- Job: closes the top of a gripper's electronics box, and comes off when the cell is changed.
- Datum: middle of the box's front top edge; Y runs back, sizes in mm.
- Recess: 59.1 wide, from Y 8.2 to 51, 2.6 deep. Two bays, X 11.7 to 25.6 on each side, run forward through the front face.
- Ledge: 1.3 wide at the sides and front, none at the rear.
- Rear wall: two slots at X ±16, each 7.6 wide, 1.8 deep and 1.4 high from ledge level.
- Threads: M3 at (±18.75, 4).
- The box's top edge has a 1.5 mm chamfer, which should run on across the bays.
- Below: a 10.8 mm tall cell ends 1.6 mm under the ledge level, held 5.6 mm deep in its cup.
- Handling loads only, indoors. 100 a year.

With no ledge at the rear, that edge needs its own hold, and screws at the front alone should be enough to open the box. Two tongues, 7 mm wide and 1.2 mm thick, hook into the rear slots. Their upper edges are chamfered so that the lid can tilt in.

Two tabs fill the front bays and take the M3 screws in 3.4 mm holes. The panel is 2.6 mm thick, flush with the box, with a 0.3 mm gap all round for the scatter between two prints. The tabs carry on the box's 1.5 mm chamfer.

I print it solid in PETG, outer face up. The flat underside also keeps the cell in: it can rise only 1.6 mm, far less than the 5.6 mm its cup holds.

The model, in CadQuery:

```python
"""Lid, in its place on the box. The brief's datum is at X = 0, Y = 0, Z = 72."""

import cadquery as cq

M3_CLEAR = 3.4
LEAD_IN = 0.4
EDGE_BREAK = 0.5
TOP_Z = 72.0
BOX_L = 55.0
BOX_CHAMFER = 1.5
REAR_WALL = 4.0
LID_W, LID_FRONT_Y, LID_T, LID_R, LID_GAP = 58.5, 8.5, 2.6, 2.5, 0.3
TAB_IN_X, TAB_OUT_X, TAB_R = 12.0, 25.3, 1.0
LID_SCREW_X, LID_SCREW_Y = 18.75, 4.0
TONGUE_X = 16.0
TONGUE_W = 7.0
TONGUE_L = 1.8
TONGUE_T = 1.2
LEDGE_Z = TOP_Z - LID_T
REAR_Y = BOX_L - REAR_WALL


def both_sides(*points):
    """Each point on the right, then on the left."""
    return [(side * p[0], *p[1:]) for p in points for side in (1, -1)]


LID_SCREWS = both_sides((LID_SCREW_X, LID_SCREW_Y))


def is_tab_root(edge):
    """An upright edge where a screw tab meets the panel."""
    c = edge.Center()
    return abs(c.y - LID_FRONT_Y) < 0.01 and abs(c.x) < TAB_OUT_X + 0.01


# The lid's panel and its two screw tabs
x, back = LID_W / 2, REAR_Y - LID_GAP
right = [
    (TAB_IN_X, LID_FRONT_Y),
    (TAB_IN_X, 0),
    (TAB_OUT_X, 0),
    (TAB_OUT_X, LID_FRONT_Y),
    (x, LID_FRONT_Y),
    (x, back),
]
lid = (
    cq.Workplane("XY", origin=(0, 0, LEDGE_Z))
    .polyline(right + [(-px, py) for px, py in reversed(right)])
    .close()
    .extrude(LID_T)
)
lid = lid.edges("|Z").filter(is_tab_root).fillet(TAB_R)
lid = lid.edges("|Z and (<X or >X)").fillet(LID_R)
lid = lid.faces(">Z").edges("not <Y").chamfer(EDGE_BREAK)

front_chamfer = (
    cq.Workplane("YZ")
    .polyline([(0, TOP_Z), (0, TOP_Z - BOX_CHAMFER), (BOX_CHAMFER, TOP_Z)])
    .close()
    .extrude(LID_W / 2, both=True)
)
lid = lid.cut(front_chamfer)

tongues = (
    cq.Workplane("XY", origin=(0, 0, LEDGE_Z))
    .pushPoints(both_sides((TONGUE_X, back)))
    .box(TONGUE_W, TONGUE_L, TONGUE_T, centered=(True, False, False))
)
lid = lid.union(tongues)
lid = lid.faces(">Y").edges(">Z").chamfer(LEAD_IN)

lid = (
    lid.faces(">Z")
    .workplane(origin=(0, 0, TOP_Z))
    .pushPoints(LID_SCREWS)
    .hole(M3_CLEAR)
)

result = lid
```
